A shaft-mounted gearbox must be kept from turning with its shaft; two per cart, 80 a year. Its flat face has a pilot of 110 diameter and six M16 threads on a 170 circle round the shaft, the first at 30 degrees from the line to the anchor. The anchor is a rubber bush 300 from the shaft's axis, in a steel eye 100 in outside diameter and 76 long, to be welded in with its middle 30 from the gearbox face. Torque is 2,100 N m rated and 4,200 peak, in both directions. A grease nipple on the neighbouring bearing cover stands 42 from the gearbox face.

At 300 from the shaft, the peak torque becomes 14 kN at the eye. A flat plate does this job, laser cut from 20 mm S355. With washers and bolt heads it takes 33 of the 42 available.

Its outline is two arcs joined by tangents: radius 110 round the gearbox, 25 outside the bolt circle, and 68 round the eye. The tightest section runs through the pilot hole and two bolt holes. If the whole peak torque passed there it would see 44 MPa.

The pilot hole is 111, so the pilot passes freely and the six bolts do the holding. The peak torque puts 4,200 / 0.085 / 6 = 8.2 kN on each, and the eye's 14 kN adds up to 2.3. Their 17.5 holes are drilled in a jig. The eye's hole is 100.2, a slip fit for welding, and the eye is bored for its bush afterwards.

The model, in CadQuery:

```python
"""Torque arm. The shaft's axis is z and the anchor lies toward +x; z = 0 is the middle of the plate, 10 from the gearbox face."""

import math
import cadquery as cq

ARM_T = 20
ARM_L = 300
ARM_R = 110
ARM_EYE_R = 68
ARM_PILOT = 110
ARM_CIRCLE = 170
BUSH_D = 80
BUSH_L = 80
TORQUE_EYE = (BUSH_D, 100, BUSH_L - 4)
CLEAR = {3: 3.4, 4: 4.5, 5: 5.5, 6: 6.6, 8: 9, 10: 11, 12: 13.5, 16: 17.5, 20: 22}  # ISO 273 clearance holes


def ring(circle, count, start=0):
    """Points on a bolt circle."""
    turns = [math.radians(start + 360 * k / count) for k in range(count)]
    return [(circle / 2 * math.cos(t), circle / 2 * math.sin(t)) for t in turns]


ARM_HOLES = ring(ARM_CIRCLE, 6, 30)

slant = math.acos((ARM_R - ARM_EYE_R) / ARM_L)
big = (ARM_R * math.cos(slant), ARM_R * math.sin(slant))
small = (ARM_L + ARM_EYE_R * math.cos(slant), ARM_EYE_R * math.sin(slant))

arm = (
    cq.Workplane("XY")
    .moveTo(*big)
    .threePointArc((-ARM_R, 0), (big[0], -big[1]))
    .lineTo(small[0], -small[1])
    .threePointArc((ARM_L + ARM_EYE_R, 0), small)
    .close()
    .pushPoints([(0, 0)])
    .circle(ARM_PILOT / 2 + 0.5)
    .pushPoints([(ARM_L, 0)])
    .circle(TORQUE_EYE[1] / 2 + 0.1)
    .pushPoints(ARM_HOLES)
    .circle(CLEAR[16] / 2)
    .extrude(ARM_T / 2, both=True)
)

result = arm
```
